- Holds four cables up in the corner between a vertical steel web and the deck above it.
- The cables are 7, 9, 10 and 10 thick, in two rows of two. Their centres lie 6.5 and 19.5 out from the web, and 13.5 and 24.5 below the deck.
- One M6 screw fixes it to a tapped hole in the web, 44 below the deck, with a washer of 18.
- Load: the cables' weight, under 10 N at each cleat, with some shaking.
- A moving arm passes 59 out from the web, so stay within 50. Midway between the middle two cleats, which stand 180 apart, a lug of the arm 110 wide comes to 15 from the web and rises to 30.8 below the deck, just under the cables.
- Dry hall, 5 to 40 °C.
- 80 a year, four in each platform.

Eighty a year won't pay for a mould, so the cleat is printed in PA12 powder. It is built with its profile flat in the layers, so the cables' weight bends the hook along the layers and doesn't peel them apart.

The profile is a hook, 20 wide. A foot 6 thick takes the screw, and its 20 x 20 of flat holds the 18 washer. Above it a shelf 4 thick stands out from the web, its top 30 below the deck and 0.5 under the lowest cable. At 27 out the shelf turns up into a lip, which clears the outer cables by 2.5.

The lip ends 3 below the deck. Even the thinnest cable, at 7, can't slip out there. The whole hook reaches 31 from the web, well inside the arm's path. The arm's lug passes between the middle two cleats, over 20 from each. At its highest it is only 0.8 under a cable that lies on the shelf, so the shelf can't go lower, and the cables must be drawn taut there.

CAD program (CadQuery, mm):

```python
"""Cable cleat. The origin is on the web's face, on the screw's axis; z points out from the web and y up, with the deck at y = 44."""

import cadquery as cq

CLEAR = {3: 3.4, 4: 4.5, 5: 5.5, 6: 6.6, 8: 9, 10: 11, 12: 13.5, 16: 17.5}


def make_cable_cleat():  # holds the cables in the corner under the deck
    cleat = (
        cq.Workplane("YZ")
        .polyline([(-10, 0), (14, 0), (14, 27), (41, 27), (41, 31), (10, 31), (10, 6), (-10, 6)])
        .close()
        .extrude(10, both=True)
    )
    return cleat.cut(cq.Workplane("XY").circle(CLEAR[6] / 2).extrude(6))


result = make_cable_cleat()
```
